This post stands at the stern of a sewer float's frame, where it supports a folded arm and takes the rope's eye bolt. Measure from the middle plane and the deck. The frame's end bar, 37 mm high, has 5.5 mm holes 13 mm to each side at heights of 8 and 30 mm, and an M10 eye bolt goes in on the middle at 19 mm. The arm is a 16 mm tube; it crosses the post with its axis about 221 mm up and lies on a rubber pad 4 mm thick. A flat latch finger closes over it. The finger turns on an upright M5 thumb screw, 21 mm to one side, with a head of 20 mm; its M4 keeper stands 14.5 mm to the other side. The rope pulls aft with 550 N, and the arm springs upward with 20 N. Quantity: one a year, for wet service.

Nearly all the shape lies in one plane, so I cut it from 15 mm aluminium plate, then drill and tap it. That thickness gives the eye bolt 15 mm of thread, one and a half times its diameter. Four M5 threads round it take the 550 N straight into the end bar, so the tall part of the post carries only the arm.

The top is at 232 mm. An 18 mm notch leaves the tube 1 mm on each side. Its floor, at 208.6 mm, allows for the pad, and the finger passes just over the tube.

The post is 40 mm wide, which leaves an 11 mm prong for the keeper. On the other side the top widens into a horn, out to 27 mm. The thumb screw needs it: at 21 mm from the middle, its head stands 3 mm clear of the tube as the arm comes down. The horn slopes back into the post below.

The model, in CadQuery:

```python
"""Latch post. The folded upper arm lies in its notch.

The post is drawn lying down: x across from the middle plane, y up from the deck, z aft from the end bar.
The frame's and the arm's places are in the float's own axes: x aft, z up, with the deck at z = 207.
"""

from math import cos, radians, tan
import cadquery as cq

BAR_T = 5
BAR_Z = 184
BAR_TOP = BAR_Z + BAR_T
BLOCK_H = 15
FRAME_X = 620
FRAME_L = 764
RAIL_T = 3
RAIL_Z = BAR_TOP + BLOCK_H
DECK = RAIL_Z + RAIL_T
FRAME_END = FRAME_X + FRAME_L
EYE_Z = 226
PIVOT_X, PIVOT_Z = 748, 290

UPPER_ANGLE = 82  # from the horizontal, as it stands
UPPER_SWING = 76  # to its other stop
UPPER_OFFSET = 70  # of the tube from the pivot
TUBE_D = 16
POST_T, POST_W, POST_NOTCH, POST_SCREWS = 15, 40, 18, (13, 11)
POST_PAD_D, POST_PAD_T = 12, 4
FINGER_Y, HORN_Y, HORN_H = -21, -27, 22  # the thumb screw stands clear of the arm's way
KEEPER_Y = 14.5
NECK_THREAD = 6
PITCH = {4: 0.7, 5: 0.8}
DRILL_POINT = 118


def arm_height(x, swing=0):
    """Height of the upper arm's tube axis at x."""
    a = radians(UPPER_ANGLE - swing)
    return PIVOT_Z + UPPER_OFFSET / cos(a) + (x - PIVOT_X) * tan(a)


def tapped(x, d, length):
    """A tapped blind hole, down from the top of the post; d is the major diameter."""
    core = (d - PITCH[d]) / 2
    depth = length + 2 * PITCH[d]
    point = depth + core / tan(radians(DRILL_POINT / 2))
    return (
        cq.Workplane("XY", origin=(x, POST_H, POST_T / 2))
        .polyline([(0, 0), (d / 2, 0), (d / 2, -length), (core, -length), (core, -depth), (0, -point)])
        .close()
        .revolve(360, (0, 0), (0, 1))
    )


NOTCH_FLOOR = round(arm_height(FRAME_END + POST_T / 2 - POST_PAD_D / 3, UPPER_SWING) - TUBE_D / 2 - POST_PAD_T - DECK, 1)
POST_H = round(NOTCH_FLOOR + POST_PAD_T + TUBE_D + 3)
POST_BOLTS = [(y * POST_SCREWS[0], EYE_Z - DECK + z * POST_SCREWS[1]) for y in (-1, 1) for z in (-1, 1)]

w, n = POST_W / 2, POST_NOTCH / 2

# x, y, corner radius
horn = [(-n, POST_H, 2), (HORN_Y, POST_H, 1), (HORN_Y, POST_H - HORN_H, 5), (-w, POST_H - 2 * HORN_H, 5)]
corners = [(-w, 0, 0), (w, 0, 0), (w, POST_H, 2), (n, POST_H, 2), (n, NOTCH_FLOOR, 2), (-n, NOTCH_FLOOR, 2), *horn]

post = cq.Workplane("XY").polyline([(x, y) for x, y, r in corners]).close().extrude(POST_T)
for x, y, r in corners:
    if r:
        post = post.edges(cq.selectors.NearestToPointSelector((x, y, POST_T / 2))).fillet(r)

post = (
    post.faces(">Z")
    .workplane(origin=(0, 0, POST_T))
    .pushPoints(POST_BOLTS)
    .hole(5)
    .pushPoints([(0, EYE_Z - DECK)])
    .hole(10)
)
post = post.cut(tapped(FINGER_Y, 5, 11)).cut(tapped(KEEPER_Y, 4, NECK_THREAD + 2))

result = post
```
